Design the link that turns on a robot's base and carries its shoulder. Datum: the vertical axis, at the swivel reducer's seat; X forward, Y left, Z up, in mm.

- Swivel reducer, from below: pilot 200, twelve M8 on 232. Its gear, 180 across, reaches Z 47 with its screws.
- Swivel motor, upright: pilot 110, four M8 on 145, seat at X −110, Z 123.
- Shoulder axis: X 150, Z 195. Reducer pilot 186, sixteen M10 on 204, seat at Y −81. The same motor seats at Y 45; its shaft carries the input gear.
- The upper arm swings beyond Y −125. Its buffers, at radius 141, reach in to Y −72 and must land at 91° back and 141° forward.
- Cables rise through a 64 mm hole on the vertical axis. Below it the base's fixed cable tube, 70 across, ends at Z 58 in a seal 70 × 85 × 8.
- A base pin at radius 186 stops the swivel.
- A conduit clip's M8 post seats at X −70, Y −150, Z 40, below the arm's sweep.
- A gauge sets each axis to zero from a 7 mm hole that faces forward: at Y 0, Z 15 for the swivel, and at Y −105, Z 195 for the shoulder.

Peak torques are 1,000 Nm (swivel) and 1,200 Nm (shoulder). Both reducers run in grease. Forty a year.

Two drives cross here at right angles, so the link is a drum for the shoulder on a round disc for the swivel, joined by a curved neck, with a tower behind for the upright motor. Cast iron suits it: the part is stiff, and its mass sits close to the vertical axis. Forty a year justifies a sand pattern, not a die.

It is cast on its side, with one core for the gear room and one for the drum. The drum is 248 mm across and wraps the reducer; it ends at Y −121, 4 mm short of the arm. Two ribs on it and a lug on the disc are cast in as stops.

Since the motor's shaft carries the input gear, the shoulder's two seats are ground in line. Grooves for O-rings and seats for shaft seals keep the grease in, and tapped ways let it be filled. Plain 6.6 mm holes hold the casting on the mill.

The neck is thick and may hide a shrinkage void, so the first castings are sectioned.

The model, in CadQuery:

```python
"""Turret. Here Z is measured from the base's foot, 255 mm below the swivel reducer's seat."""

import math
import cadquery as cq


def ring(circle, count, centre=(0, 0)):
    """The places of a bolt circle; it starts half a pitch round."""
    turns = [math.radians(180 / count + 360 * k / count) for k in range(count)]
    return [(centre[0] + circle / 2 * math.cos(t), centre[1] + circle / 2 * math.sin(t)) for t in turns]


def grid(us, vs):
    return [(u, v) for u in us for v in vs]


def both(size):
    return -size, size


SHOULDER = (150, 450)  # axis 2, out from axis 1 and up from the foot
RANGE = {2: (-90, 140)}
STOCK = 3  # on the machined faces of castings
WIDE = 0.1  # seats over 100 across are beyond the boring head: those that line a motor up with its reducer are ground, the others milled this much over their pilots
CLEAR = {6: 6.6}  # ISO 273, medium


class O_RING:
    width = 2.7
    depth = 1.6


class SERVO_2KW:
    pilot = 110
    circle = 145
    m = 8


class CYCLO_1:
    circle = 232
    n = 12
    m = 8
    body = 200
    depth = 22
    out = 50


class CYCLO_2:
    od = 221
    circle = 204
    n = 16
    m = 10
    body = 186
    depth = 22
    out = 48
    in_d = 40
    seal = 55


CYCLO_PILOT = 4
SEAL_WIDTH = 8


class SPUR:  # first stage of axis 1
    module = 2
    wheel = 88
    pinion = 22


class BASE:
    deck = 209


class SWIVEL_STOP:  # a pin behind the base and a lug before the turret, which meet at 171 degrees either way
    radius = 186
    lug = 26


SWIVEL = BASE.deck - CYCLO_PILOT + CYCLO_1.out  # the turret's underside
MOTOR_1 = (-SPUR.module * (SPUR.wheel + SPUR.pinion) / 2, 0)


class TURRET:
    disc = 310
    crown = 323
    gear_room = 306
    motor_1 = 378
    motor_2 = 45
    drum = 124
    port = 64
    seal = 85
    ties = [*grid((0,), both(143)), *grid((-101,), both(101))]


ARM_INNER = -125
ARM_OUTER = -200
SKIRT = ARM_INNER + 4  # where the turret's drum ends
STOP_RIB_END = SKIRT + 1  # where its stop ribs end
SEAT_2 = ARM_INNER - CYCLO_PILOT + CYCLO_2.out


class ARM_LUG:
    radius = 141
    y = -97
    size = (50, 22)


class TURRET_CLIP:  # holds the conduit's end outside the upper arm's plane; its post lies below the arm's sweep
    at = (-70, 295)
    post = 50


class BUFFER:  # on both sides of the upper arm's lugs; they land `lead` degrees beyond each range
    thick = 20
    seat = 20
    lug = 26
    lead = 1


GREASE_WAYS = [  # axis, mouth, floor, place
    ("X", SHOULDER[0] + TURRET.drum, SHOULDER[0] + 84, (SEAT_2 + 26, SHOULDER[1])),
    ("Z", SHOULDER[1] + TURRET.drum, SHOULDER[1] + 84, (SHOULDER[0], SEAT_2 + 26))]
SWIVEL_GREASE = grid((-15,), both(75))
ZERO_PIN = 7
ZERO_HOLES = [(196, (0, 270)), (SHOULDER[0] + 116, (-105, SHOULDER[1]))]
TURRET_NECK = [(275, 44, 140, -58, 58, 3, 0), (320, 42, 172, -84, 62, 3.5, 0), (360, 42, 212, -92, 52, 4, 0), (410, 48, 240, -92, 36, 4, 0), (440, 60, 240, -88, 30, 4, 0)]
TURRET_TOWER = [(247, -158, -62, -46, 46, 2.5, 0), (285, -166, -54, -54, 54, 3, 0), (335, -179, -41, -68, 68, 5, 0), (386, -180, -40, -70, 70, 6, 0)]
MIDDLE = [(0, 0)]


def spot(axis, at, place=(0, 0)):
    u, v = place
    return {"X": (at, u, v), "Y": (u, at, v), "Z": (u, v, at)}[axis]


def rod(d, start, end, axis="Z", at=MIDDLE):
    plane = {"X": "YZ", "Y": "XZ", "Z": "XY"}[axis]
    length = start - end if axis == "Y" else end - start  # XZ faces -Y
    return cq.Workplane(plane, origin=spot(axis, start)).pushPoints(at).circle(d / 2).extrude(length)


def block(x, y, z):
    """A box between pairs of coordinates"""
    return cq.Workplane("XY", origin=(x[0], y[0], z[0])).box(x[1] - x[0], y[1] - y[0], z[1] - z[0], centered=False)


def turned(profile, axis="Z", at=(0, 0)):
    """Revolves a closed profile of (radius, along) points."""
    plane = {"X": "YX", "Y": "XY", "Z": "XZ"}[axis]
    return cq.Workplane(plane, origin=spot(axis, 0, at)).polyline(profile).close().revolve(360, (0, 0), (0, 1))


def boss(d, root, tip, axis="Z", at=(0, 0), draft=3):
    """A drafted round boss, d across at its tip."""
    return turned([(0, root), (d / 2 + abs(tip - root) * math.tan(math.radians(draft)), root), (d / 2, tip), (0, tip)], axis, at)


def oblong(u, v, radius):
    middle = ((u[0] + u[1]) / 2, (v[0] + v[1]) / 2)
    return cq.Sketch().push([middle]).rect(u[1] - u[0], v[1] - v[0]).reset().vertices().fillet(radius)


def drafted(u, v, root, tip, radius):
    """A drafted oblong boss along Y, u by v at its root."""
    lean = abs(tip - root) * math.tan(math.radians(2))
    top = oblong((u[0] + lean, u[1] - lean), (v[0] + lean, v[1] - lean), radius)
    return (
        cq.Workplane("XZ", origin=(0, root, 0))
        .placeSketch(oblong(u, v, radius), top.moved(cq.Location((0, 0, root - tip))))
        .loft()
    )


def section(z, x0, x1, y0, y1, n, mid, slope):
    """The outline across Z at z: x0 to x1 wide at y = mid, y0 to y1 deep. n: 2 an ellipse, 3 full, 6 nearly square. Both halves lean in from mid by slope, the draft."""
    x, half, edges = (x0 + x1) / 2, (x1 - x0) / 2, []
    for high in (y1 - mid, y0 - mid):
        lean = min(slope * abs(high), 0.6 * half)
        turns = [k * math.pi / 400 for k in range(401)]
        rise = [abs(math.sin(t)) ** (2 / n) if 0 < k < 400 else 0 for k, t in enumerate(turns)]
        fine = [cq.Vector(x + (half - lean * r) * math.copysign(abs(math.cos(t)) ** (2 / n), math.cos(t)), mid + high * r, z) for t, r in zip(turns, rise)]
        run = [0]
        for a, b in zip(fine, fine[1:]):
            run.append(run[-1] + (b - a).Length)
        points = [fine[0]]
        for k in range(1, 12):
            s = run[-1] * k / 12
            i = max(j for j, length in enumerate(run) if length <= s)
            points.append(fine[i] + (fine[i + 1] - fine[i]) * ((s - run[i]) / (run[i + 1] - run[i])))
        points.append(fine[-1])
        ways = [cq.Vector(-lean, way * high, 0).normalized() * (run[-1] / 12) for way in (1, -1)]
        edges.append(cq.Edge.makeSpline(points, tangents=ways, parameters=list(range(13)), scale=False))
    return cq.Wire.assembleEdges(edges)


def even(rows):
    """Rows at even steps, on curves that pass through the given ones and never overshoot them: a loft through uneven sections bulges."""
    steps = [math.hypot(b[0] - a[0], max(abs(v - u) for u, v in zip(a[1:5], b[1:5]))) for a, b in zip(rows, rows[1:])]
    rates = [[(v - u) / h for u, v in zip(a, b)] for a, b, h in zip(rows, rows[1:], steps)]
    slopes = [rates[0], *([2 * p * q / (p + q) if p * q > 0 else 0 for p, q in zip(a, b)] for a, b in zip(rates, rates[1:])), rates[-1]]
    out, count = [], min(max(round(sum(steps) / 15), 20), 40)
    for i in range(count):
        s, k = i * sum(steps) / (count - 1), 0
        while k < len(steps) - 1 and s > steps[k]:
            s, k = s - steps[k], k + 1
        t, h = s / steps[k], steps[k]
        out.append([(1 + 2 * t) * (1 - t) ** 2 * a + t * (1 - t) ** 2 * h * p + t * t * (3 - 2 * t) * b + t * t * (t - 1) * h * q for a, b, p, q in zip(rows[k], rows[k + 1], slopes[k], slopes[k + 1])])
    return out


def body(rows, draft=1.5):
    """A smooth solid along Z through rows (z, x0, x1, y0, y1, n, mid)"""
    rows = even(rows)
    near = [(rows[max(k - 1, 0)], rows[min(k + 1, len(rows) - 1)]) for k in range(len(rows))]
    steep = [min(math.hypot(1, max(abs(b[1] - a[1]), abs(b[2] - a[2])) / (b[0] - a[0])), 4) for a, b in near]
    wires = [section(*r, math.tan(math.radians(draft)) * s) for r, s in zip(rows, steep)]
    return cq.Workplane(obj=cq.Solid.makeLoft(wires))


def o_ring_seat(d, face, into, axis="Z", at=(0, 0)):
    return rod(d + 2 * O_RING.width, face, face + into * O_RING.depth, axis, [at])


def cycloid_seat(unit, face, axis, at=(0, 0), play=0):
    """Pilot bore, O-ring seat and bolt circle for a cycloidal reducer's case"""
    return (
        rod(unit.body + play, face, face + unit.depth + 2, axis, [at])
        .union(o_ring_seat(unit.body, face, 1, axis, at))
        .union(rod(unit.m, face, face + 20, axis, ring(unit.circle, unit.n, centre=at)))
    )


def stop_lugs(centre, arm_lug, turns):
    """The two ribs on a drum that the buffers land on; `turns` are the upper arm's least and greatest lean against that drum"""
    lugs, lean, tip = [], -arm_lug.y * math.tan(math.radians(2)), arm_lug.radius + arm_lug.size[1] / 2
    near = BUFFER.seat + BUFFER.thick - lean
    for side, turn in zip((-1, 1), turns):
        u = sorted((side * near, side * (near + BUFFER.lug + 2 * lean)))
        v = (tip - arm_lug.size[1] - 42, tip)
        lug = drafted(u, v, 0, STOP_RIB_END, 4).union(drafted(u, v, 0, 8, 4))
        lugs.append(lug.rotate((0, 0, 0), (0, 1, 0), turn + side * BUFFER.lead).translate(spot("Y", 0, centre)))
    return lugs


def turret_skin():
    rim = TURRET.disc / 2
    drum, face = TURRET.drum, TURRET.motor_2 + STOCK
    skin = (
        turned([(0, SWIVEL - 8), (rim, SWIVEL - 8), (rim, 270), (rim - 6, 278), (132, 290), (114, 314), (102, 319), (0, TURRET.crown)])
        .union(body(TURRET_NECK))
        .union(body(TURRET_TOWER))
        .union(turned([(0, SKIRT - STOCK), (drum - 3, SKIRT - STOCK), (drum, 0), (drum - 3, 14), (drum - 12, 32), (drum - 26, face), (0, face)], "Y", SHOULDER))
    )
    for lug in stop_lugs(SHOULDER, ARM_LUG, RANGE[2]):
        skin = skin.union(lug)
    skin = skin.union(boss(24, -70, ARM_OUTER + TURRET_CLIP.post - STOCK, "Y", TURRET_CLIP.at))
    for y in both(SWIVEL_STOP.lug / 2):
        skin = skin.union(drafted((120, SWIVEL_STOP.radius + 18), (SWIVEL - 8, SWIVEL + 32), 0, y, 4))
    return skin


def turret_rooms():
    gears = turned([(0, SWIVEL - 8), (95, SWIVEL - 8), (95, TURRET.gear_room - 4), (91, TURRET.gear_room), (0, TURRET.gear_room)]).union(
        turned([(0, 283), (24, 283), (24, 318), (48, 345), (48, 386), (0, 386)], at=MOTOR_1)
    )
    floor, face = SEAT_2 + CYCLO_2.depth + 2 - STOCK, TURRET.motor_2 + STOCK
    drum = turned([(0, SKIRT - STOCK), (110, SKIRT - STOCK), (110, SEAT_2 - STOCK), (CYCLO_2.body / 2 - STOCK, SEAT_2 - STOCK), (CYCLO_2.body / 2 - STOCK, floor), (20, floor), (20, -43), (100, -43), (108, -35), (108, 5), (92, 23), (52, 23), (52, face), (0, face)], "Y", SHOULDER)
    return gears, drum


def make_turret():
    gears, drum = turret_rooms()
    turret = (
        turret_skin()
        .cut(gears)
        .cut(drum)
        .cut(block(both(1000), both(1000), (200, SWIVEL)))
        .cut(cycloid_seat(CYCLO_1, SWIVEL, "Z", play=WIDE))
        .cut(rod(TURRET.port, 300, 330))
        .cut(rod(TURRET.seal, 300, TURRET.gear_room + SEAL_WIDTH))
        .cut(rod(CLEAR[6], SWIVEL, 300, at=TURRET.ties))  # they hold the casting on the mill
        .cut(block((-190, -36), both(80), (TURRET.motor_1, 390)))
        .cut(rod(SERVO_2KW.pilot + WIDE, TURRET.motor_1 - 8, TURRET.motor_1, at=[MOTOR_1]))
        .cut(o_ring_seat(SERVO_2KW.pilot, TURRET.motor_1, -1, at=MOTOR_1))
        .cut(rod(54, 279, 345, at=[MOTOR_1]))
        .cut(rod(SERVO_2KW.m, TURRET.motor_1 - 20, TURRET.motor_1, at=ring(SERVO_2KW.circle, 4, centre=MOTOR_1)))
        .cut(rod(250, SKIRT - 5, SKIRT, "Y", [SHOULDER]))
        .cut(rod(CYCLO_2.od + 4, SKIRT, SEAT_2, "Y", [SHOULDER]))
        .cut(cycloid_seat(CYCLO_2, SEAT_2, "Y", SHOULDER))
        .cut(rod(CYCLO_2.seal, SEAT_2, SEAT_2 + CYCLO_2.depth + 2 + SEAL_WIDTH, "Y", [SHOULDER]))
        .cut(rod(CYCLO_2.in_d + 6, SEAT_2, -40, "Y", [SHOULDER]))
        .cut(rod(210, TURRET.motor_2, TURRET.motor_2 + 20, "Y", [SHOULDER]))
        .cut(rod(SERVO_2KW.pilot, 20, TURRET.motor_2, "Y", [SHOULDER]))
        .cut(rod(SERVO_2KW.m, 20, TURRET.motor_2, "Y", ring(SERVO_2KW.circle, 4, centre=SHOULDER)))
        .cut(rod(32, ARM_OUTER, ARM_OUTER + TURRET_CLIP.post, "Y", [TURRET_CLIP.at]))
        .cut(rod(8, ARM_OUTER, ARM_OUTER + TURRET_CLIP.post + 20, "Y", [TURRET_CLIP.at]))
    )
    # Radial ways into the room behind the reducer, tapped at their mouths
    for axis, mouth, floor, place in GREASE_WAYS:
        turret = turret.cut(turned([(0, mouth), (3.4, mouth), (3.4, floor + 2), (0.2, floor), (0, floor)], axis, place))
        turret = turret.cut(rod(8, mouth, mouth - 16, axis, [place]))
    turret = turret.cut(rod(8, TURRET.gear_room, TURRET.crown, at=SWIVEL_GREASE))
    for floor, place in ZERO_HOLES:
        turret = turret.cut(rod(ZERO_PIN, floor, floor + 12, "X", [place]))
    return turret


result = make_turret()
```
